- Carries the push and pull of a small air piston to a tool plate.
- Datum: the piston's front face.
- Piston: #6-32 thread, 7 mm long.
- Plate: its back lies 23.25 mm forward. A #4-40 screw comes through a 3.2 mm hole there and enters the rod by 4.6 mm.
- Between them the rod runs through a 4.8 mm bush and a U-cup seal for a 4.76 mm rod. With the slide retracted, the bush's outer face is 19.9 mm forward.
- 68 N push, 56 N pull, 127 mm/s, in dry air.
- The seal is pushed on over the front end.
- The rod must be held against turning while the plate's screw is tightened.
- 1,200 pieces a year.

A seal rubs on this part every stroke and its front end stands in open air, so it needs a smooth surface that doesn't rust. Stainless steel 303 turns well. Both ends are turned, then the 4.76 mm diameter is ground.

The working load is small: the pull over the 2.5 mm relief behind the stud is 56 / 4.9 = 11 MPa, on top of the tightening. That relief, 1.5 mm wide, lets the shoulder pull up flat on the piston. The stud is 6.4 mm long, so it stays inside the piston's 7 mm thread.

The front end tapers at 30 degrees to 4.4 mm, so it opens the seal's lip without cutting it. A #4-40 thread 6 mm deep takes the plate's screw.

Two flats, 4.35 mm across, fit an 11/64 in spanner. They are 2.5 mm long and begin 20.75 mm from the piston, 0.85 mm outside the bush when retracted, so they never reach the seal in use. But the seal passes over them when it is pushed on, and a square step at their inner ends, 0.2 mm high, could cut its lip. So each flat runs out in a 30-degree ramp, 0.36 mm long. The ramps begin about 0.5 mm outside the bush when retracted. Sharp edges could cut the lip too, so after grinding the edges of flats and ramps are brushed to a radius of 0.1 mm. That takes less than 0.01 mm off the edges that the lip rubs on, so the model leaves them sharp.

The part in build123d (millimetres):

```python
"""Piston rod. Its origin is the shoulder that the piston sits on."""

import math
from collections import namedtuple
from build123d import *

INCH = 25.4
Thread = namedtuple("Thread", "name d pitch drill")
UNC4 = Thread("4-40 UNC", 0.112 * INCH, INCH / 40, 2.25)
UNC6 = Thread("6-32 UNC", 0.138 * INCH, INCH / 32, 2.7)
DRILL_POINT = 140
MOUTH = 0.15  # countersink of the holes in outer faces, a side
SEAL_RAMP = 30  # slope of the lead-ins that a seal climbs
RING_GROOVE_W = 0.8
RING_GROOVE_Y = 1
CAP_T = 3.1
CAP_Y = RING_GROOVE_Y + RING_GROOVE_W
ROD_D = 4.76
ROD_STUD_L, ROD_RELIEF_D, ROD_RELIEF_W = 6.4, 2.5, 1.5
ROD_FLATS, ROD_FLATS_L = 4.35, 2.5  # for an 11/64 in spanner
ROD_END_D, ROD_MOUTH_D = 4.4, 3.3  # the ring that bears on the plate
PISTON_L = 11
PISTON_GAP = 0.5  # between the piston and the cylinder's cap at each end of the stroke
PISTON_Y = CAP_Y + CAP_T + PISTON_GAP
ROD_Y = PISTON_Y + PISTON_L
TABLE_Y, TABLE_L = 2.4, 37.85
NOTCH_DEPTH = 0.6  # how far the slide's table, which carries the plate, is let into the plate's back
PLATE_Y = TABLE_Y + TABLE_L - NOTCH_DEPTH
ROD_L = PLATE_Y - ROD_Y
ROD_THREAD_DEPTH = 6
SIDES = (-1, 1)
HANGING = (Align.CENTER, Align.CENTER, Align.MAX)


def point_length(d):
    return d / 2 / math.tan(math.radians(DRILL_POINT / 2))


def drill_depth(thread, depth):
    """How deep a blind hole is drilled for a thread of that depth."""
    return round(depth + 1.5 * thread.pitch + 0.1, 1)


def outline(*points):
    """A closed figure through the points."""
    with BuildSketch() as figure:
        with BuildLine():
            Polyline(*points, close=True)
        make_face()
    return figure.sketch


def stepped_hole(*steps):
    """Cuts a hole below each current location, given as (diameter, depth) from its mouth down."""
    steps = steps if steps[-1][0] == 0 else (*steps, (0, steps[-1][1]))
    section = outline((0, 0), *((d / 2, -depth) for d, depth in steps))
    with BuildPart() as cutter:
        revolve(Plane.XZ * section, Axis.Z)
    add(cutter.part, mode=Mode.SUBTRACT)


def lead_in(d, mouth=None, at=0):
    mouth = mouth or d + 2 * MOUTH
    return (mouth, at), (d, at + (mouth - d) / 2)


def ramp_length(d, end_d):
    """Length of a seal's lead-in between two diameters."""
    return abs(end_d - d) / 2 / math.tan(math.radians(SEAL_RAMP))


def drilled(d, depth):
    return (d, depth), (0, depth + point_length(d))


def tapped_hole(thread, depth, deep=None, mouth=None):
    deep = deep or drill_depth(thread, depth)
    stepped_hole(*lead_in(thread.d, mouth), (thread.d, depth), (thread.drill, depth), *drilled(thread.drill, deep))


def groove_ring(outer_d, inner_d, z, width):
    """Cuts a groove round the z axis, from z up."""
    with BuildSketch(Plane.XY.offset(z), mode=Mode.PRIVATE) as ring:
        Circle(outer_d / 2)
        Circle(inner_d / 2, mode=Mode.SUBTRACT)
    extrude(ring.sketch, amount=width, mode=Mode.SUBTRACT)


with BuildPart() as rod:
    with BuildSketch(Plane.XZ):
        add(outline((0, 0), (ROD_D / 2, 0), (ROD_D / 2, ROD_L - ramp_length(ROD_D, ROD_END_D)), (ROD_END_D / 2, ROD_L), (0, ROD_L)))
    revolve(axis=Axis.Z)
    Cylinder(UNC6.d / 2, ROD_STUD_L, align=HANGING)
    chamfer(rod.edges().group_by(Axis.Z)[0], (UNC6.d - ROD_RELIEF_D) / 2)
    groove_ring(ROD_D, ROD_RELIEF_D, -ROD_RELIEF_W, ROD_RELIEF_W)
    # Spanner flats, each with a ramp that the seal climbs; after grinding, their edges are brushed to a radius of 0.1
    for s in SIDES:
        flat = outline((s * ROD_FLATS / 2, ROD_L), (s * ROD_FLATS / 2, ROD_L - ROD_FLATS_L),
                       (s * ROD_D, ROD_L - ROD_FLATS_L - ramp_length(ROD_FLATS, 2 * ROD_D)), (s * ROD_D, ROD_L))
        extrude(Plane.YZ * flat, amount=ROD_D, both=True, mode=Mode.SUBTRACT)
    with Locations((0, 0, ROD_L)):
        tapped_hole(UNC4, ROD_THREAD_DEPTH, mouth=ROD_MOUTH_D)

result = rod.part
```
